This gear takes the swing motor's torque to the hollow input of a 39:1 reducer in a robot that reaches 2.5 m. Its pinion has 28 teeth of module 2.5 and 20°, each 0.125 thinner than nominal, and runs at a centre distance of 145. Zero is the face of the reducer's input flange, up positive. The pinion's teeth span −1 to 27, and the room's roof is at 30. The flange has a pilot of 111.96, 10 high, and six M6 threads, 12 deep, on a 136 circle; cables pass up the middle. Peak torque on this gear is 275 N m, at up to 780 rpm, in grease, with reversals at every pick. Play at the end of the arm should stay under 0.3 mm from this gear pair. Yearly need: 300.

Centre distance and pinion fix the teeth: 2 × 145 / 2.5 − 28 = 88, on a 220 mm pitch circle. The face is 24 mm wide, so the pinion overlaps it by 1 mm below and 3 mm above.

At 275 N m the tooth force is 275 / 0.11 = 2.5 kN, or 42 N/mm² on face width × module, and roughly 90 MPa at the root. For reversing duty I choose 16MnCr5, turned from hollow bar, hobbed and case-hardened. Bore and faces are ground true to the pitch circle afterwards, but the flanks stay as hardened. To absorb their distortion these teeth are also 0.125 mm thinner, which makes 0.25 mm for the pair. Through 39:1 that is 0.25 / 110 / 39 × 2,500 = 0.15 mm at the end of the arm.

The 112 mm bore centres on the pilot. Six M6 heads are sunk in 7 mm counterbores, which leaves 17 mm of metal under them.

The part in CadQuery (millimetres):

```python
"""Centre gear."""

import math
import cadquery as cq


def polar(radius, angle):
    return radius * math.cos(math.radians(angle)), radius * math.sin(math.radians(angle))


LEAD_IN = 1  # chamfer on seats and shaft ends
CLEAR = {4: 4.5, 5: 5.5, 6: 6.6, 8: 9, 10: 11, 12: 13.5, 16: 17.5, 20: 22}

MODULE = 2.5
WHEEL_TEETH = 88
BACKLASH = 0.25  # of the pair, half from each gear: the flanks stay as hardened, and this takes up their distortion
WHEEL_Z, WHEEL_BORE, WHEEL_SCREWS = (722, 746), 112, (136, 6, 6)  # circle, count, size


def gear_outline(teeth):
    """Involute teeth of 20 degrees, the first on +x."""
    pitch = MODULE * teeth / 2
    base, tip, root = pitch * math.cos(math.radians(20)), pitch + MODULE, pitch - 1.25 * MODULE
    involute = lambda r: math.tan(math.acos(base / r)) - math.acos(base / r)
    half = lambda r: math.degrees((math.pi * MODULE - BACKLASH) / 4 / pitch + involute(pitch) - involute(r))
    radii = [root + (tip - root) * t for t in (0, 0.15, 0.4, 0.7, 1)]
    outline = cq.Workplane("XY").moveTo(*polar(root, -half(root)))
    for k in range(teeth):
        mid, following = 360 * k / teeth, 360 * (k + 1) / teeth
        outline = (
            outline
            .spline([polar(r, mid - half(r)) for r in radii[1:]], includeCurrent=True)
            .threePointArc(polar(tip, mid), polar(tip, mid + half(tip)))
            .spline([polar(r, mid + half(r)) for r in radii[-2::-1]], includeCurrent=True)
            .threePointArc(polar(root, (mid + following) / 2), polar(root, following - half(root)))
        )
    return outline.close()


WHEEL_FACE = WHEEL_Z[1] - WHEEL_Z[0]
circle, count, size = WHEEL_SCREWS

gear = (
    gear_outline(WHEEL_TEETH)
    .extrude(WHEEL_FACE)
    .faces(">Z").workplane(origin=(0, 0, 0))
    .hole(WHEEL_BORE)
    .edges("%CIRCLE").edges(cq.selectors.RadiusNthSelector(0))
    .chamfer(LEAD_IN)
    .faces(">Z").workplane(origin=(0, 0, 0))
    .polarArray(circle / 2, 0, 360, count)
    .cboreHole(CLEAR[size], 11, 7)
)

result = gear
```
